Please design the lower terminal of a sand-filled fuse. It also carries the whole fuse unit, which swings on a bronze hinge piece and drops open after a fault.

Heights are from its seat on that hinge piece. Below the seat are a 6.5 mm shelf with an 8.7 mm hole, a 2 mm lock washer and a 5/16-18 nut 6.7 mm high, tightened to 14 N m at most. The shelf has room for 25 mm across, but on the side to which the falling unit's blow tilts the terminal it ends 9.5 mm from the axis. The fuse's moulded polyester case begins 5.5 mm above the seat, and its solid bed ends at 26 mm. Inside the case there is room to 9 mm from the axis. A silver ribbon, 3.6 mm wide, ends flat across the terminal at 36 mm, in sand.

It carries 20 A. When the falling unit is stopped, about 80 N m (estimate) bends it between case and hinge piece. Expect 30 years outdoors and 20,000 pieces a year.

This terminal is loaded mostly by the stop at the end of the fall, so its shape follows the bending.

A collar 19 mm wide and 5 mm thick seats on the shelf. Tilting over its edge, 9.5 mm out, the blow pulls the thread with 80,000 / 9.5 = 8.4 kN, or 249 MPa on 33.8 mm². The neck above is 12.7 mm thick: 80,000 / 201 mm³ = 398 MPa. Its surface may yield, which I accept until a drop test.

The stud is moulded into the case. Resin closes round the neck under a 15 mm head, so it can't pull out. The head is knurled over 14 mm against the nut's torque. A 6 mm post stands 10 mm clear of the bed, which keeps the soldering heat off the resin.

Turning from 19 mm bar would cut away about 60% of the metal. I cold head it in C651, a silicon bronze that takes such forming, then roll neck, knurl and thread. It is tinned.

The brass C260 can be formed in the same way, but won't do for 30 years outdoors. At 14 N m the nut keeps pulling the thread with about 14,000 / (0.2 × 7.94) = 8.8 kN, or 261 MPa, and under such tension a brass with 30% zinc can crack in damp air with traces of ammonia, even tinned. The fuse unit would then fall. C651 resists this cracking. It conducts less well than the brass, but at 20 A the terminal still loses less than 0.1 W.

CAD program (CadQuery, mm):

```python
"""Stud. A wide collar seats on the hinge piece, a neck and a knurled head anchor it, a post keeps the ribbon's joint off the plastic.
z = 0 is the top of the collar, 5 above the seat; thread and knurl are drawn plain.
Silicon bronze C651, tinned: a brass with 30% zinc could crack under the nut's lasting pull."""

import cadquery as cq

UNC_5_16 = (7.94, 1.41, 12.7, 6.7, 14.8, 2)
STUD_L = 19.05
STUD_BEDDED = 20
STUD_TOP = 31
STUD_COLLAR_D, STUD_COLLAR_T, STUD_NECK_D, STUD_NECK_L = 19, 5, 12.7, 6  # the wide collar gives the thread a longer lever against the blow of the falling unit
STUD_HEAD = [(STUD_COLLAR_D / 2, -STUD_COLLAR_T), (STUD_COLLAR_D / 2, -1), (7.5, 0), (7.5, STUD_BEDDED), (3, STUD_BEDDED), (3, STUD_TOP), (0, STUD_TOP)]


def spun(corners):
    """A body of revolution about z from corners (r, z)."""
    return cq.Workplane("XZ").polyline(corners).close().revolve(360, (0, 0, 0), (0, 1, 0))


def hollow(outer, bore, length):
    return cq.Workplane("XY").circle(outer / 2).circle(bore / 2).extrude(length)


result = (
    cq.Workplane("XY")
    .circle(UNC_5_16[0] / 2)
    .extrude(-(STUD_COLLAR_T + STUD_L))
    .union(spun([(0, -STUD_COLLAR_T), *STUD_HEAD]))
    .cut(hollow(STUD_COLLAR_D, STUD_NECK_D, STUD_NECK_L))
)
```
